Two tendon sheaths that move a wearer's thumb must end on its first bone, behind the knuckle, and this piece anchors them to a knit glove. Measured from the knuckle's axis back along the bone, there is room from 7 to 24 mm. The thumb is 20 mm thick there, plus 0.5 mm of knit all round. One sheath ends on the palm side and comes in at 45° to the bone, across the palm; the other ends on the back, parallel to the bone. Each has an end cap 2.6 mm in diameter and 4 mm long, and its 0.5 mm line leaves forward through a liner 1.6 mm outside, flared to 2.5 mm. Each sheath pushes toward the thumb's tip with up to 34 N. A 7 mm hook-and-loop band closes round the piece, which is worn against the hand; ten a year. A strap of the same width is sewn to the piece opposite its opening, and closes on the strap round the hand to hold the thumb facing the fingers.

The push runs along the thumb, where a smooth ring would creep forward, so the glove must take it. Five rows of three stitch holes run along the ring, with a row on each side of both seats. The fifth lies opposite the opening, where its front hole also takes the thread of the strap to the hand. The 34 N goes into the knit close to where it arrives.

The ring is 21 mm inside and 1.6 mm thick, with a 10 mm opening so that it slips over the thumb and the band can draw it down. It is 15 mm long: about 7 mm for the seats and 7 mm for the band behind them.

Each seat is a 4.6 mm boss with a 2.8 mm cup, 3 mm deep, for the end cap, and a 2 mm wall with the lined eye. They stand 13.5 and 15 mm off the bone's axis, which puts the cups outside the ring. The palm-side seat is skewed 45° to meet its sheath.

Nylon powder printing makes the skewed bosses and cups in one piece without supports, and PA12 bends without cracking.

The model, in CadQuery:

```python
"""Thumb splint. A long open ring round the thumb's metacarpal, closed by its band, in which the thumb's two sheaths end.
A row of stitches on each side of each seat takes the sheath's push straight into the glove.
X points to the thumb's tip and is 0 at the ring's front edge, which sits 8 mm behind the knuckle's axis; -Y is the palm side."""

import math
import cadquery as cq

PTFE_D = 1.6
PTFE_PLAY = 0.1
BELL_D = 2.5
BELL_L = 1.6
EYE_WALL = 2
FERRULE_D = 2.6
THUMB = ((30, 10), (16, 8.5))
KNIT_T = 0.5
STITCH_D = 1.2
STITCH_PITCH = 4
SPLINT_W = 15
SPLINT_T = 1.6
SPLINT_SEAT_X = -2
SPLINT_EYES = {-1: -13.5, 1: 15}
SPLINT_SKEW = {-1: 45, 1: 0}
SPLINT_ROWS = (-115, -55, 0, 55, 115)  # of stitches, in degrees from the crown, which is opposite the opening: one there, and one on each side of each seat
SEAT_W = 4.6
SEAT_L = 5


def bell_middle(length, rise):
    """The middle of a bell's arc, which leaves the throat along the axis: its way along and its way out."""
    arc_radius = (length**2 + rise**2) / (2 * rise)
    turn = math.atan2(rise, length)
    return arc_radius * math.sin(turn), arc_radius * (1 - math.cos(turn))


def splint_seat(shape, side):
    """The flexor's is skewed, so that its sheath comes in over the palm however the thumb is set."""
    return shape.rotate((0, 0, 0), (0, 1, 0), SPLINT_SKEW[side]).translate((SPLINT_SEAT_X, SPLINT_EYES[side], 0))


def seat_hole():
    """The end cap's cup, and the lined eye before it."""
    cup = (FERRULE_D + 0.2) / 2
    lead = 0.3
    throat = (PTFE_D + PTFE_PLAY) / 2
    rise = BELL_D / 2 - throat
    low = EYE_WALL - BELL_L
    low_rise = rise * math.sqrt(low / BELL_L)
    low_along, low_out = bell_middle(low, low_rise)
    along, out = bell_middle(BELL_L, rise)
    return (
        cq.Workplane("XY")
        .moveTo(-SEAT_L, 0)
        .lineTo(-SEAT_L, cup + lead)
        .lineTo(-SEAT_L + lead, cup)
        .lineTo(-EYE_WALL, cup)
        .lineTo(-EYE_WALL, throat + low_rise)
        .threePointArc((-BELL_L - low_along, throat + low_out), (-BELL_L, throat))
        .threePointArc((-BELL_L + along, throat + out), (0, BELL_D / 2))
        .lineTo(0, 0)
        .close()
        .revolve(360, (0, 0, 0), (1, 0, 0))
    )


radius = THUMB[0][1]
inside = radius + KNIT_T
splint = cq.Workplane("YZ").circle(inside + SPLINT_T).circle(inside).extrude(-SPLINT_W)
splint = splint.cut(cq.Workplane("YZ").center(0, -inside).rect(radius, 2 * inside).extrude(-SPLINT_W))

for side, y in SPLINT_EYES.items():
    root = -side * (abs(y) - inside - SPLINT_T / 2)
    seat = (
        cq.Workplane("YZ")
        .moveTo(root, -SEAT_W / 2)
        .lineTo(0, -SEAT_W / 2)
        .threePointArc((side * SEAT_W / 2, 0), (0, SEAT_W / 2))
        .lineTo(root, SEAT_W / 2)
        .close()
        .extrude(-SEAT_L)
    )
    splint = splint.union(splint_seat(seat, side))

for side in SPLINT_EYES:
    splint = splint.cut(splint_seat(seat_hole(), side))

stitches = (
    cq.Workplane("XY", origin=(-SPLINT_W / 2, 0, 0))
    .rarray(STITCH_PITCH, 1, 3, 1)
    .circle(STITCH_D / 2)
    .extrude(inside + SPLINT_T + 0.1)
)
for turn in SPLINT_ROWS:
    splint = splint.cut(stitches.rotate((0, 0, 0), (1, 0, 0), turn))

result = splint
```
